An extruder's gearbox and motor share this base. The barrel's far end is fixed, so heat pushes the gearbox back.

Datum: the screw's axis (x = 0) and the gearbox's rear face (y = 0).
- Gearbox, 610 kg: feet for M20 at x = −200 and 620 mm, y = 35 and 345 mm.
- Motor with its steel weld-on base, 350 kg: covers x = 270 to 750, y = 779 to 1160 mm.
- Coupling guard: M8 at x = 340 and 680 mm, y = 535 mm.
- Underneath: two greased beams, at least 100 mm wide, centred at x = −150 and 600 mm. Each has one 16 mm shoulder screw, at y = 1330 and 450 mm respectively; its shoulder is 30 mm long and its head 24 mm across.
- Heat movement: 6.5 mm along y, 1.3 mm across.
- Peak screw torque: 5100 N m.
- Half the extruders are mirror-handed.
- 160 a year.

Gearbox and motor must move as one, or the coupling between them would lose its alignment. A single S235 plate, 1090 x 1450 mm, carries both and slides on the beams.

At 30 mm thick it gives the M20 feet a full thread and takes the motor base's welds. The peak torque loads the feet with at most 5100 / 0.82 = 6.2 kN up and down; the barrel, bolted to the gearbox, hands most of it straight back.

Two slots, 40 x 20 mm, fit round the 16 mm shoulders. They allow 12 mm each way along and 2 mm across, more than the heat movement, while the screws' heads hold the plate down.

Rolled 30 mm plate can come over 1 mm too thick for the 30 mm shoulders; the heads would then clamp it, and it could not slide. So each slot has a pocket, 60 x 40 mm, milled round it in both faces, each leaving 29.7 mm to the opposite face. However thick the plate, that keeps the heads 0.3 mm clear. They sweep 48 x 28 mm at most, and so stay within the pockets.

Two windows, clear of the gearbox's screws and the motor's base, take out some 84 kg. They are cut with the outline; slots, pockets and threads are machined afterwards.

Every hole goes right through, and both faces have the pockets. Turned over, the same plate serves the other hand, so one part number covers all four extruders.

The model, in OpenSCAD:

```openscad
// Skid plate.

$fn = 96;

SKID_BEAMS = [-150, 600];
SKID_T = 30;
SKID_X = [-300, 790];
SKID_Y = [-50, 1400];
SKID_GUIDES = [[SKID_BEAMS[0], 1330], [SKID_BEAMS[1], 450]];
SKID_GUIDE = [16, 12];  // shoulder and thread
SKID_FLOAT = [2, 12];  // the plate slides on its greased beams, 1.3 across and 6.5 along when hot
SKID_POCKET = [60, 40, 29.7];  // long, wide, and what it leaves to the opposite face, so that the guides' heads never clamp a thick plate
SKID_WINDOWS = [[300, 860, [70, 890]], [560, 180, [220, 190]]];  // beside the motor and under the gearbox
GEARBOX_D = 380;
INPUT_X = 510;
GEARBOX_FEET = [for (x = [-200, 620], y = [35, GEARBOX_D - 35]) [x, y]];
GUARD_Y = [390, 680];
GUARD_HALF = 150;

function guard_bolts(x = 0) =
    [for (side = [-1, 1]) [x + side * (GUARD_HALF + 20), (GUARD_Y[0] + GUARD_Y[1]) / 2]];

module bore(d, start, end, at = [[0, 0]]) {
    for (p = at)
        translate([p[0], p[1], start])
            cylinder(d = d, h = end - start);
}

module window(w, h, start, end, at = [[0, 0]], r) {
    for (p = at)
        translate([p[0], p[1], start])
            linear_extrude(end - start)
                offset(r = r)
                    square([w - 2 * r, h - 2 * r], center = true);
}

module slot(long, wide, start, end, at = [[0, 0]], turn = 0) {
    for (p = at)
        translate([p[0], p[1], start])
            rotate(turn)
                linear_extrude(end - start)
                    hull()
                        for (side = [-1, 1])
                            translate([side * (long - wide) / 2, 0])
                                circle(d = wide);
}

module skid_blank() {
    difference() {
        translate([SKID_X[0], SKID_Y[0], -SKID_T / 2])
            cube([SKID_X[1] - SKID_X[0], SKID_Y[1] - SKID_Y[0], SKID_T]);
        for (w = SKID_WINDOWS)
            window(w[0], w[1], -SKID_T, SKID_T, [w[2]], r = 50);
    }
}

difference() {
    skid_blank();
    bore(20, -SKID_T, SKID_T, GEARBOX_FEET);
    bore(8, -SKID_T, SKID_T, guard_bolts(INPUT_X));
    slot(SKID_GUIDE[0] + 2 * SKID_FLOAT[1], SKID_GUIDE[0] + 2 * SKID_FLOAT[0],
         -SKID_T, SKID_T, SKID_GUIDES, turn = 90);
    // pockets for the guides' heads, in both faces, since the plate is turned over for the other hand
    slot(SKID_POCKET[0], SKID_POCKET[1], SKID_POCKET[2] - SKID_T / 2, SKID_T, SKID_GUIDES, turn = 90);
    slot(SKID_POCKET[0], SKID_POCKET[1], -SKID_T, SKID_T / 2 - SKID_POCKET[2], SKID_GUIDES, turn = 90);
}
```
